In a ball wire bonder, a spark melts the end of the gold wire into a ball. The wand is the electrode that swings under the tool for it. Positions are from the tip of the raised tool.

- Pivot: a vertical axis, 27 mm to the right and 45.4 mm behind. It swings the wand 5° to the left, in 20 ms.
- Holder: a level bore of 1.55 mm, 13.1 mm above the tip. Swung out, it points straight forward from the pivot; its mouth is 24 mm in front of the axis. A grub screw locks the wand 18.5 mm in front of the axis.
- Swung in: 0.5 mm below the tip, adjustable.
- Swung out: clear of the horn's nose, 4.4 mm in diameter, which comes down with the tool.
- The device lies 8.1 mm below the tip; keep 5 mm clear of it.
- Spark: 2.5 kV, 20 mA. The lead joins outside the holder.
- 200 a year.

The electrode has to reach from a holder beside the horn to a point just under the tool, and go aside again with only 5° of swing. A bent wire does this in one piece. I use 304 stainless, 1.5 mm thick, which slides in the 1.55 mm bore and doesn't rust.

- The first leg is straight. It sits 11 mm deep in the holder and leaves about 7.5 mm outside for soldering the lead. Rosin flux doesn't wet 304, so this spot is tinned with an acid flux for stainless, and the wire is washed, before it goes into the holder.
- The second leg slopes down, forward and to the left.
- The last leg is level and points left. Swung in, it reaches 0.6 mm past the tip, so the spark meets the wire's round flank and not its cut end. Swung out, it ends 3.5 mm to the right, which is 1.3 mm clear of the horn's nose.

Both bends have a radius of 3 mm. The underside lies 0.5 + 1.5 = 2 mm below the tip, so 6.1 mm remain over the device.

The end lies 23.5 mm to the side of the bore, so turning the wand by 1° in its holder moves it 0.4 mm up or down. That sets the gap.

The model, in CadQuery:

```python
"""Wand, swung out. The origin is on the pivot's axis, level with the holder's bore; x points right, y to the rear and z up."""

import cadquery as cq

HORN_Z = 246
TOOL_L = 11.1
TOOL_TOP = 2
TIP_Z = HORN_Z + TOOL_TOP - TOOL_L
WAND_AT = (27, 45)
WAND_Z = 250
WAND_D = 1.5
WAND_GAP = 0.5


def bent_wire(d, points, radius):
    path = cq.Wire.makePolygon([cq.Vector(*p) for p in points]).fillet(radius)
    section = cq.Plane(origin=points[0], normal=cq.Vector(*points[1]) - cq.Vector(*points[0]))
    return cq.Workplane(section).circle(d / 2).sweep(path)


(x, y), low = WAND_AT, TIP_Z - WAND_GAP - WAND_D / 2 - WAND_Z
wand = bent_wire(WAND_D, [(0, -13, 0), (0, -33, 0), (15 - x, -2.6 - y, low), (3.5 - x, -2.6 - y, low)], 3)

result = wand
```
